We need a stiffener for the foot of the steel column that carries an exercise bike's handlebar and display.

The column is a 60 x 50 mm box, 50 mm across the bike. It stands on a flat steel plate and leans 24 degrees forward. Take as datum the line where its rear face meets the plate, at the middle of the bike. The plate runs 78 mm back from there. A cover passes overhead, 70 mm above the plate at the datum and 45 mm above it at 70 mm back.

A push on the display bends the column forward with up to 257 N m at its foot, so the rear face is in tension. The bike stands indoors, with sweat about. We build 3,000 a year, one in each.

The rear corner opens under load, so the stiffener goes there, upright on the centre plane. It is a laser-cut piece of 8 mm S235, welded to column and plate and powder-coated with them.

One edge lies 70 mm along the plate. The other follows the column's 24 degree lean for 60 mm, reaching 55 mm above the plate. The sloping free edge drops to 45 mm above the datum and 6 mm at the rear, which keeps it under the cover.

If it took the whole moment about the column's front face, 66 mm ahead, the pull would be 257 / 0.066 = 3.9 kN. Over 70 x 8 mm that is 7 MPa. Both tips end in a land of about 6 mm, because a sharp point would burn away in welding.

The part in CadQuery (millimetres):

```python
"""Gusset, drawn lying flat: x runs back along the plate from the datum and y runs up. z runs across the bike, whose middle is at z = 4."""

import math
import cadquery as cq

PLATE = 8  # thickness
STUB_LEAN = 24

corners = [(0, 0), (70, 0), (70, 6), (-18, 55), (-55 * math.tan(math.radians(STUB_LEAN)), 55)]
thickness = PLATE

plate = cq.Workplane("XY").polyline(corners).close().extrude(thickness)

result = plate
```
